Every flexible sheet of a construction toy carries magnetic connectors, each closed from two halves with a magnet between them. We need 6.7 million halves a year, in two colours.

Datum: mid-sheet, on the connector's axis.

- Sheet: 0.5 mm thick, with a hexagonal hole 10 mm across flats, R2 corners.
- Layers stack at 3.0 mm.
- Magnet: 2.9 mm long, ends 4.6 mm across, with a middle collar 6.5 × 1.0 mm, R0.25 at its root. It must turn freely, and its ends must show.
- Mating faces on the wheels: 24 teeth, 0.9 mm wide and 0.5 mm high with 35° flanks, in a groove 0.3 mm deep between diameters of 8.6 and 11.0 mm. The first tooth is 3.75° off the key.
- Under 90 N, neither magnet nor connector may come free.
- Children flex the sheet right round it.

At 6.7 million a year, one shape has to serve both sides. Each half is moulded in ABS and carries two opposite quarters of the hexagon as tongues. These drop between the other half's tongues, key the pair in the sheet, and bring weld ridges 0.4 mm wide and 0.3 mm high to the other's flange.

The flange is an octagon 17 mm across flats. It laps the sheet by at least 3 mm, and the way round it on edge (about 36 mm) is longer than the hole's edge (33 mm), so the sheet can't be worked off. The welded halves leave 0.45 mm for the 0.5 mm sheet, and pinch it.

The closed pair's pocket is 6.8 × 1.2 mm, which lets the magnet turn. A 4.9 mm window shows its end but stops the collar. The lip there is 0.9 mm thick: 90/(π × 6.8 × 0.9) = 4.7 MPa in shear.

The face repeats the tooth ring, and has four small dimples outside it.

The part in build123d (millimetres):

```python
"""Connector half. The middle of the sheet is z = 0. Its two tongues pass through the sheet, and are welded to the other half's flange."""

import functools
import math
from build123d import *

SHEET = 0.5
LAYER = 3.0  # from sheet to sheet in a stack
CLAMP = SHEET - 0.05  # between the flanges, once the weld has sunk: they pinch the sheet
FLANGE_AF, FLANGE_CORNER = 17.0, 3.0
KEY, KEY_CORNER, KEY_PLAY = 10.0, 2.0, 0.2  # hexagon hole in the sheet: its edge is too short to be worked over a flange
TONGUE_PLAY, FLASH_TRAP = 0.1, 0.15  # each half has two quarters of the key as tongues, which lie between the other's
DIMPLE_CIRCLE, DIMPLE_ANGLE, DIMPLE_D, DIMPLE_DEPTH = 12.8, 38, 1.0, 0.5
POLE_D = 4.6
MAGNET_EDGE = 0.15
COLLAR_D = 6.5
COLLAR_H = 1.0
POCKET_D, POCKET_H = COLLAR_D + 0.3, COLLAR_H + 0.2  # the magnet turns in it until its poles suit its neighbour's
WINDOW_D = POLE_D + 0.3
TEETH, TOOTH_H, TOOTH_W, TOOTH_FLANK = 24, 0.5, 0.9, 35  # a finger turns the flanks over each other, click by click
RING_IN, RING_OUT, RING_DEPTH = 8.6, 11.0, 0.3
CLICK = 360 / TEETH
RIDGE_W = 0.4
RIDGE_H = 0.3
LEAD_IN = 0.3
BOTTOM = (Align.CENTER, Align.CENTER, Align.MIN)
TOP = (Align.CENTER, Align.CENTER, Align.MAX)


@functools.cache
def tooth_groove():
    """The room round the teeth of a connector face at z = 0. They stand a quarter click off the X axis, so that any two faces mesh."""
    crest = TOOTH_W - 2 * TOOTH_H * math.tan(math.radians(TOOTH_FLANK))
    with BuildPart() as groove:
        with BuildSketch(Plane.XY.offset(-RING_DEPTH)):
            Circle(RING_OUT / 2)
            Circle(RING_IN / 2, mode=Mode.SUBTRACT)
        extrude(amount=RING_DEPTH)
    with BuildPart() as tooth:
        with BuildSketch(Plane.YZ.offset(RING_IN / 2 + 0.15)):
            Polygon((-TOOTH_W / 2, -RING_DEPTH), (TOOTH_W / 2, -RING_DEPTH), (crest / 2, TOOTH_H - RING_DEPTH), (-crest / 2, TOOTH_H - RING_DEPTH), align=None)
        extrude(amount=(RING_OUT - RING_IN) / 2 - 0.3)
    return groove.part, [Rot(0, 0, CLICK * (k + 0.25)) * tooth.part for k in range(TEETH)]


def magnet_window():
    """The opening through which the magnet shows in a connector face at z = 0. Its inner edge clears the root of the collar."""
    lip = (LAYER - POCKET_H) / 2
    with BuildPart() as opening:
        Cylinder(WINDOW_D / 2, lip, align=TOP)
        with Locations((0, 0, -lip)):
            Cone(WINDOW_D / 2 + MAGNET_EDGE, WINDOW_D / 2, MAGNET_EDGE, align=BOTTOM)
    return opening.part


def hexagon(across):
    with BuildSketch() as key:
        RegularPolygon(across / 2, 6, major_radius=False)
        fillet(key.vertices(), KEY_CORNER)
    return key.sketch


def ridge(diameter, level, arc=360):
    """An energy director under a weld face."""
    with BuildPart() as director:
        with BuildSketch(Plane.XZ):
            with Locations((diameter / 2, level)):
                Polygon((-RIDGE_W / 2, 0), (0, -RIDGE_H), (RIDGE_W / 2, 0), align=None)
        revolve(axis=Axis.Z, revolution_arc=arc)
    return director.part


groove, teeth = tooth_groove()
key = KEY - KEY_PLAY
with BuildPart() as half:
    with BuildSketch(Plane.XY.offset(CLAMP / 2)) as flange:
        RegularPolygon(FLANGE_AF / 2, 8, major_radius=False, rotation=22.5)
        fillet(flange.vertices(), FLANGE_CORNER)
    extrude(amount=(LAYER - CLAMP) / 2)
    chamfer(half.edges().group_by(Axis.Z)[-1], LEAD_IN)
    Cylinder(POCKET_D / 2, POCKET_H / 2, align=BOTTOM, mode=Mode.SUBTRACT)
    with BuildSketch(Plane.XY.offset(CLAMP / 2)):
        with PolarLocations(TONGUE_PLAY / math.sqrt(2), 2, 45):
            Rectangle(KEY, KEY, align=(Align.MIN, Align.MIN), rotation=-45)
        add(hexagon(key), mode=Mode.INTERSECT)
        Circle(POCKET_D / 2, mode=Mode.SUBTRACT)
    extrude(amount=-CLAMP)
    chamfer(half.edges().group_by(Axis.Z)[0], FLASH_TRAP)
    with PolarLocations(0, 2, 5):
        add(ridge((POCKET_D + key) / 2, -CLAMP / 2, 80))
    with Locations((0, 0, LAYER / 2)):
        add(magnet_window(), mode=Mode.SUBTRACT)
        with PolarLocations(DIMPLE_CIRCLE / 2, 2, DIMPLE_ANGLE):
            Cylinder(DIMPLE_D / 2, DIMPLE_DEPTH, align=TOP, mode=Mode.SUBTRACT)
        with PolarLocations(DIMPLE_CIRCLE / 2, 2, -DIMPLE_ANGLE):
            Cylinder(DIMPLE_D / 2, DIMPLE_DEPTH, align=TOP, mode=Mode.SUBTRACT)
        add(groove, mode=Mode.SUBTRACT)
        add(teeth)

result = half.part
```
